At the front of each side of a pool cleaner the track turns round a free wheel, which also has to turn half of the scrubbing brush. Taking the track's middle as zero and outward as plus, the track has an 11.4 mm pitch in the middle of its 4 mm band and two rows of teeth, 2.1 to 17.5 mm to either side and staggered by half a pitch, the outer 4.5 mm and the inner 2.3 mm high, both about 5.4 mm thick at the root and 3.6 mm at the tip; the left track is the right one turned over, and 22 teeth must go round. A plain bush of 16 mm bore sits in the side plate from −30 to −18, the brush's hexagon socket, 13.4 mm across flats, runs from −31 to −50, and a 10 mm axle passes through with a 7 mm spigot from −11.2 to −7.8, closed by a screw and a 12 mm washer. The two runs pull with 108 N together at about 70 rpm, in sandy water; 40,000 a year.

It runs in a wet plain bush, so I choose acetal, which slides well and hardly swells. Injection moulding puts rim, journal and hexagon in one piece, and nothing has to be joined where the torque passes.

The rim is 37 mm wide, with 22 pockets in each row. Both rows are cut for the 4.5 mm teeth, though the inner row only needs 2.3. So the idler takes the track either way round. One part would serve both sides even with a shallower inner row, for the left track, turned over, still has its high teeth outward. A plain 3 mm band between the rows runs between the teeth and guides the track.

The wheel overhangs its bush. At the journal's shoulder, 17.4 mm from the track's middle, 108 N make 1.9 N m. In a tube of 15.8 by 10.4 mm that is about 6 MPa. The journal has 0.2 to 0.5 mm of play in the bush, so most of the moment passes on into the brush, and it grows to 2.6 N m at the bush's middle, 24 mm from the track's. The weakest place is the hexagon's root, 13.4 mm across flats round a 10.6 mm bore. Its section modulus of 170 mm³ makes that about 15 MPa. The wheel turns under a steady pull, so this stress reverses 4,200 times an hour, and acetal, which yields at some 60 MPa, bears only some 25 MPa over ten million such turns. That is still enough, but it leaves little for the sharp corner where the hexagon's flats meet the journal, so the first mouldings must run for the cleaner's life under the full 108 N before the series starts.

The hexagon is 18 mm long. A 3 mm web with six ribs joins rim and hub, and the axle's washer keeps it on, with 0.2 mm to spare. The mould parts at the plain band, so each row of pockets draws its own way. The journal's inner end has no chamfer: one down to 14.8 mm would leave a notch 0.3 mm deep behind each corner of the hexagon, where the mould would catch. So the journal still measures 15.51 mm where it meets the hexagon, which measures 15.47 mm across corners, and with 0.5 mm of play there it enters the bush without a chamfer.

The model, in build123d:

```python
"""Idler."""

import math
from build123d import *

WALL = 3
DRAFT = 0.6  # usual draft of mouldings, degrees
SIDES = (1, -1)
X, Y, Z = Vector(1, 0, 0), Vector(0, 1, 0), Vector(0, 0, 1)
TRACK_X = 180
TRACK_BAND = 4
PITCH = 11.4
WHEEL_TEETH = 38
IDLER_TEETH = 22
TOOTH_H = {1: 4.5, -1: 2.3}  # heights of the track's outer and inner row of teeth
TOOTH_ROOT, TOOTH_TIP, TOOTH_PLAY = 5.4, 3.6, 0.6
GUIDE_W = 3
RIM_W = 37
WHEEL_PITCH_R, IDLER_PITCH_R = (PITCH * n / math.tau for n in (WHEEL_TEETH, IDLER_TEETH))
IDLER_R = IDLER_PITCH_R - TRACK_BAND / 2
CORE_END = 148.8
AXLE_D = 10
AXLE_END = 169
AXLE_SPIGOT = 7
JOURNAL_D, HEX_AF, HEX_L, SHOULDER_X = 16, 13.4, 18, 162.6


def frame_at(at, way, across=None):
    """A plane at a point, with its z along way."""
    return Plane(origin=at, z_dir=way, x_dir=across or (Y if abs(Vector(way).normalized().X) > 0.9 else X))


def outline(points):
    """A flat face through points (u, v), or (u, v, corner radius)."""
    area = sum(a[0] * b[1] - b[0] * a[1] for a, b in zip(points, [*points[1:], points[0]]))
    with BuildSketch() as sketch:
        Polygon(*[p[:2] for p in (points if area > 0 else points[::-1])], align=None)
        for u, v, *radius in points:
            if radius:
                fillet(sketch.vertices().sort_by_distance((u, v, 0))[0], radius[0])
    return sketch.face()


def oblong(u0, u1, v0, v1, *radius):
    return [(u0, v0, *radius), (u1, v0, *radius), (u1, v1, *radius), (u0, v1, *radius)]


def pad(shape, start, end, axis="z", draft=0, mode=Mode.ADD):
    """Extrudes an outline or sketch along an axis; with draft it narrows toward the end."""
    plane, sign = {"x": (Plane.YZ, 1), "y": (Plane.XZ, -1), "z": (Plane.XY, 1)}[axis]
    way = plane.z_dir * math.copysign(1, sign * (end - start))
    faces = [plane.offset(sign * start) * f for f in (outline(shape) if isinstance(shape, list) else shape).faces()]
    extrude([f if f.normal_at().dot(way) > 0 else -f for f in faces], abs(end - start), taper=draft, mode=mode)


def rod(at, way, d, length, draft=0, mode=Mode.ADD):
    """A round pin from a point along a way; with draft it narrows, with negative draft it widens."""
    with Locations(frame_at(at, way)):
        if draft:
            Cone(d / 2, d / 2 - length * math.tan(math.radians(draft)), length, align=(Align.CENTER, Align.CENTER, Align.MIN), mode=mode)
        else:
            Cylinder(d / 2, length, align=(Align.CENTER, Align.CENTER, Align.MIN), mode=mode)


def hole(at, way, d, length, draft=0):
    rod(at, way, d, length, draft, Mode.SUBTRACT)


def turned(profile, at=(0, 0, 0), way=Z, mode=Mode.ADD):
    """Revolves a profile of (radius, height) about a way."""
    revolve(frame_at(at, way) * (Plane.XZ * outline(profile)), Axis(at, way), mode=mode)


def lean(length, draft=DRAFT):
    return length * math.tan(math.radians(draft))


def toothed_rim(r, teeth, depths, inside):
    """A rim about z = 0 with two rows of pockets for the track's teeth; inside is its bore's profile."""
    w = RIM_W / 2
    turned([*inside, (r - lean(w), w), (r, GUIDE_W / 2), (r, -GUIDE_W / 2), (r - lean(w), -w)])
    for s in SIDES:
        deep = r - depths[s] - 0.15
        with BuildPart() as pocket:
            pad([(deep - lean(w), e * (TOOTH_TIP / 2 + TOOTH_PLAY)) for e in SIDES] + [(r + 1, e * (TOOTH_ROOT / 2 + TOOTH_PLAY + 0.6)) for e in SIDES[::-1]], s * w,
                s * GUIDE_W / 2, draft=DRAFT)
        with PolarLocations(0, teeth, (s < 0) * 180 / teeth):
            add(pocket.part, mode=Mode.SUBTRACT)


def hexagon(across):
    with BuildSketch() as sketch:
        RegularPolygon(across / 2, 6, major_radius=False)
    return sketch.face()


def brush_hub(origin):
    """Journal, hexagon and axle bore, for a piece whose z = 0 lies at x = origin; x counts outward from the cleaner's middle."""
    z = lambda x: x - origin
    r, less = JOURNAL_D / 2 - 0.1, lean(SHOULDER_X - CORE_END)
    turned([(0, z(CORE_END)), (r - less, z(CORE_END)), (r, z(SHOULDER_X)), (r + 1.4, z(SHOULDER_X)), (r + 1.55, z(AXLE_END) + 1),
            (0, z(AXLE_END) + 1)])  # no chamfer at the inner end: the mould would catch behind the hexagon's corners
    pad(hexagon(HEX_AF), z(CORE_END), z(CORE_END) - HEX_L, draft=DRAFT)
    hole((0, 0, z(AXLE_END)), -Z, AXLE_D + 0.25, AXLE_END - CORE_END + HEX_L + 1, -0.5)
    hole((0, 0, z(AXLE_END) - 1), Z, AXLE_SPIGOT + 0.3, 8)


w, web, bore = RIM_W / 2, AXLE_END - TRACK_X, IDLER_R - TOOTH_H[1] - 2.2
with BuildPart() as idler:
    toothed_rim(IDLER_R, IDLER_TEETH, dict.fromkeys(SIDES, TOOTH_H[1]),
                [(bore + 0.1, -w), (bore - 0.1, web), (0, web), (0, web + WALL), (bore - 0.1, web + WALL), (bore + 0.2, w)])
    turned([(11, web + 1), (13.6, web + 1), (13.2, w - 3), (11.4, w - 3)])
    with BuildPart(mode=Mode.PRIVATE) as rib:
        pad(oblong(12, bore + 1, -1.2, 1.2), web + 1, w - 5, draft=DRAFT)
    with PolarLocations(0, 6):
        add(rib.part)
    brush_hub(TRACK_X)

result = idler.part
```
